The robot's front sling hooks onto a short rope handle on the hull's crown. You're designing the foot at its aft end; 20 a year.

Take the hull joint behind the handle and the hull axis as datums. The hull has a radius of 100 mm. On its centreline are two M6 holes, 17.5 and 29.5 ahead of the joint. Two M3 holes lie 124 ahead, 8 to either side.

The rope ends in a fork, 20 wide and 20 round its pin, with a gap of 8.4 and an M6 pin. The pin's axis lies across the hull, 124 ahead of the joint and 116 above the axis.

In a full lift the foot sees 215 N upward and 800 N forward along the hull, both at the pin. It lives in seawater and gets hit.

The forward pull is nearly four times the lift, so the foot is mainly a strap back to the M6 screws. I mill it from 316 flat bar, which stands salt and knocks without a coating.

The strap is 24 wide, runs from 9 to 140 mm ahead of the joint, and is hollowed to the hull; it is 3.5 thick on the centreline. Beside an M6 hole about 66 mm² remain: 800 / 66 = 12 MPa.

An 8 mm lug rises to the pin, with an eye of 8 mm radius round a 6.2 hole. It starts well behind the eye, so the pull runs down a slope into the strap, and roots of 6.5 mm ease both ends. The M3 screws beside the eye take the lift and the tipping over the toe, at most (215 + 800) × 16 / 16 = 1,015 N. Their heads lie under the fork, so they go in before the rope.

The model, in CadQuery:

```python
"""Aft handle foot. y runs ahead from a point 40 ahead of the hull joint, z up from the hull axis."""

import math
import cadquery as cq

CLEAR = {3: 3.4, 4: 4.5, 5: 5.5, 6: 6.6}

HULL_R = 100
HANDLE_ROWS = (17.5, 29.5)
FOOT_W, FOOT_START, FOOT_END, FOOT_TOP, FOOT_CORNER = 24, 9, 100, 103.5, 6
LUG_T, LUG_START, EYE_Y, EYE_Z, EYE_R = 8, 44, 84, 116, 8
LUG_ROOT, AFT_TONGUE = 6.5, 40  # the aft foot's tongue is longer by this
EYE_SCREW_X = 8  # two screws under each eye take the lift, those at the joint the rope's pull


def hull_cut(r=HULL_R):
    """Hollows a foot or saddle to the hull's curve."""
    return cq.Workplane("XZ").circle(r).extrude(500, both=True)


def lug_outline():
    """The handle foot's lug, in y and z."""
    rise = EYE_R * math.sin(math.pi / 3)
    return (
        cq.Workplane("YZ")
        .moveTo(LUG_START, FOOT_TOP)
        .lineTo(EYE_Y + EYE_R, FOOT_TOP)
        .lineTo(EYE_Y + EYE_R, EYE_Z)
        .threePointArc((EYE_Y + EYE_R * 0.5, EYE_Z + rise), (EYE_Y - EYE_R * 0.5, EYE_Z + rise))
        .close()
    )


longer = AFT_TONGUE

foot = (
    cq.Workplane("XY", origin=(0, (FOOT_START - longer + FOOT_END) / 2, FOOT_TOP))
    .rect(FOOT_W, FOOT_END - FOOT_START + longer)
    .extrude(-6)
    .edges("|Z")
    .fillet(FOOT_CORNER)
    .cut(hull_cut())
    .union(lug_outline().extrude(LUG_T / 2, both=True))
)
foot = (
    foot.edges("|X")
    .filter(lambda e: abs(e.Length() - LUG_T) < 0.01 and abs(e.Center().z - FOOT_TOP) < 0.01)
    .fillet(LUG_ROOT)
)

top = cq.Workplane("XY", origin=(0, 0, FOOT_TOP))
foot = (
    foot.copyWorkplane(top)
    .pushPoints([(0, y - longer) for y in HANDLE_ROWS])
    .hole(CLEAR[6])
    .copyWorkplane(top)
    .pushPoints([(s * EYE_SCREW_X, EYE_Y) for s in (-1, 1)])
    .hole(CLEAR[3])
    .copyWorkplane(cq.Workplane("YZ", origin=(LUG_T / 2, EYE_Y, EYE_Z)))
    .hole(6.2)
)

result = foot
```
